Between a servo motor's housing and its sensor cover sits a shield that carries the rear shaft bearing and both sensors. Datum: its face on the housing, rearward positive.
- Housing: bore 128 × 8.5 deep, M6 threads on a 165 circle on the diagonals, O-ring 124 × 2, 4 mm dowel 26 to the right of the axis and 65 below it, seen from the rear.
- Bearing 52 × 15, from -27 to -12, free to slide; a wave spring, 43.5 to 51.6 across and 2.4 high, presses on its rear.
- Resolver stator 52.4 × 16, from -4 to 12, turned to phase, then clamped by three M4 screws with washers on a 61 circle.
- Encoder adapter: seat at 6, pilot bore 74, three M4 screws on an 89 circle, one of them straight below the axis.
- Cover: face at 6, bore 128, same O-ring, four M4 screws on a 144 circle, the first 22.5° clockwise from the top, seen from the rear.
- A 10 × 6 connector passes through, 53.5 above the axis.
- Cooling air flows forward past the rim to the housing's fins.
- Peak radial load 370 N; spring 100 N. Yearly need: 1,000.

Four things must share one axis here: bearing, resolver, adapter and cover. One A356 gravity casting with a central hub does it, turned from both sides.

The hub starts at -29 and is 63 across at the bearing, which leaves 5.5 mm round the seat; 370 N is little for that. A 42 mm throat leaves a shoulder for the wave spring. On the other side the resolver's seat ends at 11.8, so the stator stands 0.2 proud and the washers really clamp it. The hub's outside there is the adapter's pilot.

A 6 mm web joins hub and rim, with three ribs under the adapter's screws and a 13 × 8 window for the connector. Spigots of 127.9 with O-ring grooves point both ways from a 6 mm plate.

The plate is an octagon with four ears for the M6 screws. Its cut corners let the air reach the fins, which a full square would block.

The part in build123d (millimetres):

```python
"""Rear shield. z = 0 is its face on the housing, with z rearward and y up. A size named *_AT is a distance behind the motor's front flange face, which lies at z = -346."""

import math
from build123d import *

HALF = 71  # half the width of plate and housing
BOLT_R = 82.5
WEB_T = 6
DRAFT, CAST_R = 2, 3
CAVITY_D = 118
HOUSING_AT, HOUSING_L = 55, 291
FLAT_W = 60
REGISTER_D, REGISTER_L, REGISTER_PLAY = 128, 8, 0.1
O_GROOVE_D = 124.8
O_GROOVE_W = 2.8
DOWEL_D = 4
DOWEL_XY = (26, -65)
HOUSING_END = HOUSING_AT + HOUSING_L
CAP_HEADER_R = 53.5
REAR_BEARING, REAR_BEARING_AT = (25, 52, 15), 319  # 6205
BEARING_PLAY = 0.01
REAR_PLATE_T, EAR_W, REAR_BOSS_D, REAR_BOSS_AT, REAR_THROAT_D = 6, 17, 63, 317, 42
WAVE_SPRING = (43.5, 51.6, 0.6, 2.4)  # bore, outside, sheet, fitted height
WEB_WINDOW = (13, 8, 2.6)
RESOLVER_AT = 342
RESOLVER_L = 16
RESOLVER_D = 52.4
CLAMP_R, CLAMP_ANGLES, RESOLVER_PROUD = 30.5, (30, 150, 270), 0.2  # the resolver stands proud of its hub, so that the washers bite
ADAPTER_PILOT = 74
ADAPTER_SCREW_R = 44.5
COVER_SCREW_R = 72
COVER_SCREW_ANGLE = 67.5
TAP_DRILL = {2.5: 2.05, 3: 2.5, 4: 3.3, 5: 4.2, 6: 5, 8: 6.8}
CLEARANCE = {2.5: 2.9, 3: 3.4, 4: 4.5, 5: 5.5, 6: 6.6}
CORNERS = (45, 135, 225, 315)
LEAN = math.tan(math.radians(DRAFT))
ON_BASE = (Align.CENTER, Align.CENTER, Align.MIN)
UNDER = (Align.CENTER, Align.CENTER, Align.MAX)


def polar(r, angle):
    return r * math.cos(math.radians(angle)), r * math.sin(math.radians(angle))


def octagon(half, clip):
    c = half - clip
    return [(half, c), (c, half), (-c, half), (-half, c), (-half, -c), (-c, -half), (c, -half), (half, -c)]


def outline(points, plane=Plane.XY):
    """A face through points (u, v), or (u, v, radius) for a rounded corner."""
    with BuildSketch() as sketch:
        Polygon(*[p[:2] for p in points], align=None)
        for u, v, radius in (p for p in points if len(p) == 3):
            fillet(sketch.vertices().sort_by_distance((u, v, 0))[0], radius)
    return plane * sketch.sketch.face()


def section(*points):
    """Half the section of a round piece, as (radius, z)."""
    return outline(points, Plane.XZ)


def register(root, way):
    """The outside of a shield's spigot with its O-ring groove, from its root to its tip."""
    r, groove, near = (REGISTER_D - REGISTER_PLAY) / 2, O_GROOVE_D / 2, (REGISTER_L - O_GROOVE_W) / 2
    steps = [(r, 0), (r, near), (groove, near), (groove, near + O_GROOVE_W), (r, near + O_GROOVE_W), (r, REGISTER_L - 0.6), (r - 0.6, REGISTER_L)]
    return [(radius, root + way * z) for radius, z in steps]


def bore(places, d, depth, drilled=None):
    """Holes that go down the z of each place. A tapped one has its thread's diameter to depth, and its core hole, with the drill's point, to drilled."""
    with BuildPart() as tool:
        with Locations(*places):
            Cylinder(d / 2, depth, align=UNDER)
            if drilled:
                core = TAP_DRILL[d] / 2
                Cylinder(core, drilled, align=UNDER)
                with Locations(Location((0, 0, -drilled), (180, 0, 0))):
                    Cone(core, 0, core * math.tan(math.radians(20)), align=ON_BASE)
    return tool.part


def facing(point, normal):
    return Location(Plane(point, z_dir=normal))


def rears(points, z):
    return [facing((*p, z), (0, 0, 1)) for p in points]


BOLTS = [polar(BOLT_R, a) for a in CORNERS]
CLAMP_SCREWS = [polar(CLAMP_R, a) for a in CLAMP_ANGLES]
ADAPTER_SCREWS = [polar(ADAPTER_SCREW_R, a) for a in CLAMP_ANGLES]
COVER_SCREWS = [polar(COVER_SCREW_R, COVER_SCREW_ANGLE + 90 * k) for k in range(4)]
REAR_BOSS_Z, REAR_SEAT_Z = REAR_BOSS_AT - HOUSING_END, REAR_BEARING_AT + REAR_BEARING[2] + WAVE_SPRING[3] - HOUSING_END
RESOLVER_Z, RESOLVER_TOP_Z = RESOLVER_AT - HOUSING_END, RESOLVER_AT + RESOLVER_L - RESOLVER_PROUD - HOUSING_END
REAR_BORE = [(REAR_BEARING[1] / 2 + 0.8, REAR_BOSS_Z), ((REAR_BEARING[1] + BEARING_PLAY) / 2, REAR_BOSS_Z + 0.8), ((REAR_BEARING[1] + BEARING_PLAY) / 2, REAR_SEAT_Z),
             (REAR_THROAT_D / 2, REAR_SEAT_Z), (REAR_THROAT_D / 2, RESOLVER_Z), (RESOLVER_D / 2 + 0.01, RESOLVER_Z), (RESOLVER_D / 2 + 0.01, RESOLVER_TOP_Z - 0.5), (RESOLVER_D / 2 + 0.5, RESOLVER_TOP_Z)]
ADAPTER_SEAT = [(ADAPTER_PILOT / 2 - 0.02, REAR_PLATE_T), (ADAPTER_PILOT / 2 - 0.02, RESOLVER_TOP_Z - 0.5), (ADAPTER_PILOT / 2 - 0.52, RESOLVER_TOP_Z)]


def rear_plate_outline():
    with BuildSketch() as plate:
        Polygon(*octagon(HALF, HALF - FLAT_W / 2), align=None)
        with PolarLocations(0, 2, start_angle=45, angular_range=180):
            SlotCenterToCenter(2 * BOLT_R, EAR_W)
        fillet(plate.vertices().filter_by(lambda v: math.hypot(v.X, v.Y) < BOLT_R - 1), 4)
    return plate.sketch.face()


def rear_shield_body():
    """The cast shape with its turned outside; z = 0 is the face on the housing."""
    floor, tip = WEB_T - REGISTER_L, REAR_PLATE_T + REGISTER_L
    with BuildPart() as shield:
        extrude(rear_plate_outline(), amount=REAR_PLATE_T, dir=(0, 0, 1), taper=DRAFT)
        revolve(section((0, REAR_BOSS_Z), (REAR_BOSS_D / 2, REAR_BOSS_Z), (REAR_BOSS_D / 2 - (REAR_BOSS_Z + REGISTER_L) * LEAN, -REGISTER_L, CAST_R),
                        *register(0, -1)[::-1], *register(REAR_PLATE_T, 1), (0, tip)), Axis.Z)
        revolve(section((0, RESOLVER_TOP_Z), *ADAPTER_SEAT[::-1], (ADAPTER_PILOT / 2 + 1.5, REAR_PLATE_T), (ADAPTER_PILOT / 2 + 1.5 + (REAR_PLATE_T - floor) * LEAN, floor, CAST_R),
                        (CAVITY_D / 2 - (tip - floor) * LEAN, floor, CAST_R), (CAVITY_D / 2, tip), (0, tip)), Axis.Z, mode=Mode.SUBTRACT)
        with BuildSketch(Plane.XY.offset(REAR_PLATE_T)):
            with PolarLocations(ADAPTER_SCREW_R + 5, len(CLAMP_ANGLES), start_angle=CLAMP_ANGLES[0]):
                Rectangle(23, 10)  # three ribs carry the encoder adapter
        extrude(amount=floor - REAR_PLATE_T - 1, taper=-DRAFT)
    return shield.part


with BuildPart() as shield:
    add(rear_shield_body())
    revolve(section((0, REAR_BOSS_Z), *REAR_BORE, (0, RESOLVER_TOP_Z)), Axis.Z, mode=Mode.SUBTRACT)
    add(bore(rears(BOLTS, REAR_PLATE_T), CLEARANCE[6], REAR_PLATE_T), mode=Mode.SUBTRACT)
    add(bore(rears(COVER_SCREWS, REAR_PLATE_T), 4, REAR_PLATE_T), mode=Mode.SUBTRACT)
    add(bore(rears([DOWEL_XY], REAR_PLATE_T), DOWEL_D + 0.1, REAR_PLATE_T), mode=Mode.SUBTRACT)
    with BuildSketch(Plane.XY.offset(REAR_PLATE_T)):
        with Locations((0, CAP_HEADER_R)):
            RectangleRounded(*WEB_WINDOW)
    extrude(amount=-REAR_PLATE_T - REGISTER_L, mode=Mode.SUBTRACT)
    add(bore(rears(CLAMP_SCREWS, RESOLVER_TOP_Z), 4, 11, 13), mode=Mode.SUBTRACT)
    add(bore(rears(ADAPTER_SCREWS, REAR_PLATE_T), 4, 8, 10), mode=Mode.SUBTRACT)

result = shield.part
```
